In a robot's wrist a small servo motor turns the tool through a toothed belt. Design the pulley on the motor's shaft.

- Datum: the motor's mounting face; distances in mm along its shaft.
- Shaft: Ø8, 25 long. Its 3 wide key runs from 6.5 to 23, and its top lies 5.2 from the axis.
- Torque: 0.48 N·m, peak 1.44, reversing; up to 6,400 rpm.
- Belt: HTD, 3 pitch, 88 teeth, 6 wide; its middle runs at 17.75.
- The driven pulley has 56 grooves, at 56.7 centres, and guides the belt on the side away from the motor.
- The motor's bracket fills 0 to 9, with a Ø30 bore round the shaft.
- A cover lies 28 from the shaft's axis.
- The pulley must lock on the shaft and come off for service.
- Closed, dry room. One per robot: 400 a year.

Belt and centres fix the grooves: with 44 here and 56 opposite, (88 − 50) × 3 / 2 less 0.3 gives 56.7 mm. The tips are then 41.3 mm across.

The other pulley guides the belt on the far side, so one flange toward the motor is enough. It is 1.5 mm thick and stands 2.5 mm above the tips; its 23.1 mm radius clears the cover. The toothed face is 6.5 mm wide for the 6 mm belt.

A 20 mm hub reaches 1 mm into the bracket's 30 mm bore. Its M3 set screw sits in the 4 mm gap between bracket and flange and presses on the key. So it can be reached, and no groove is pierced.

At peak torque the key bears with 1,440 / 4 / (13 × 1.2) = 23 MPa, easy for 6061-T6. Aluminium also keeps inertia low on a reversing shaft. The pulley is turned, grooved and broached for the key.

The part in FreeCAD (millimetres):

```python
"""Motor pulley of J6, the axis that turns the tool. z = 0 is the flange's toothed side, 14.5 mm from the motor's mounting face; +z points away from the motor."""

import math
import FreeCAD as App
import Part
from FreeCAD import Vector

X, Z = Vector(1, 0, 0), Vector(0, 0, 1)
ORIGIN = Vector(0, 0, 0)

KEYWAY = {3: 1.4, 4: 1.8, 5: 2.3, 6: 2.8}                       # DIN 6885: depth in the hub, by width
bore_d, key = 8, 3                                              # J6: 150 W
pitch, teeth, under = 3, 44, 0.76                               # HTD 264-3M-6, in H3M grooves
wide = 6 + 0.5
tips = teeth * pitch / math.pi - under
PULLEY6_FLANGE = tips + 5


def groove(r, deep, root, tip, angle):
    """The edges of the HTD groove on +x, counter-clockwise: a rounded tip, a flank, the round root, and the same again."""
    a = math.radians(angle)
    along, off = Vector(math.cos(a), math.sin(a), 0), Vector(-math.sin(a), math.cos(a), 0)
    centre = X * (r - deep + root)
    beside = centre + off * (root + tip)
    hub = beside + along * (math.sqrt((r - tip) ** 2 - beside.dot(off) ** 2) - beside.dot(along))
    outward = Vector(hub).normalize()
    half = [centre + off * root, hub - off * tip, hub + (outward - off).normalize() * tip, outward * r]
    points = [Vector(p.x, -p.y, 0) for p in half[::-1]] + [X * (r - deep)] + half
    start, end = points[0], points[-1]
    return [
        Part.Arc(*points[:3]).toShape(),
        Part.LineSegment(*points[2:4]).toShape(),
        Part.Arc(*points[3:6]).toShape(),
        Part.LineSegment(*points[5:7]).toShape(),
        Part.Arc(*points[6:]).toShape(),
        Part.LineSegment(end, end + X).toShape(),
        Part.LineSegment(end + X, start + X).toShape(),
        Part.LineSegment(start + X, start).toShape(),
    ]


# Stepped diameters, with both mouths and both outer ends chamfered
edge = 0.3
outside = [
    (10 - edge, -6.5), (10, -6.5 + edge), (10, -1.5),
    (PULLEY6_FLANGE / 2, -1.5), (PULLEY6_FLANGE / 2, 0),
    (tips / 2, 0), (tips / 2, wide - edge), (tips / 2 - edge, wide),
]
inside = [
    (bore_d / 2 + edge, -6.5), (bore_d / 2, -6.5 + edge),
    (bore_d / 2, wide - edge), (bore_d / 2 + edge, wide),
]
corners = [Vector(-r, 0, z) for r, z in outside + inside[::-1]]
profile = Part.Face(Part.makePolygon(corners + corners[:1]))
wheel = profile.revolve(ORIGIN, Z, 360)

# Tooth grooves
tooth_gap = Part.Face(Part.Wire(groove(tips / 2, 1.28, 0.91, 0.3, 7))).extrude(Z * (wide + 1))
wheel = wheel.cut([tooth_gap.rotated(ORIGIN, Z, k * 360 / teeth) for k in range(teeth)]).removeSplitter()

# Keyway
wheel = wheel.cut(Part.makeBox(bore_d / 2 + KEYWAY[key], key, wide + 6.5 + 2, Vector(0, -key / 2, -6.5 - 1)))

# M3 set screw over the key. Threads stand at their major diameter
tap_d, tap_depth = 3, 7
wheel = wheel.cut(Part.makeCylinder(tap_d / 2, tap_depth + 2, Vector(10 - tap_depth, 0, -4), X))

result = wheel.removeSplitter()
Part.show(result)
```
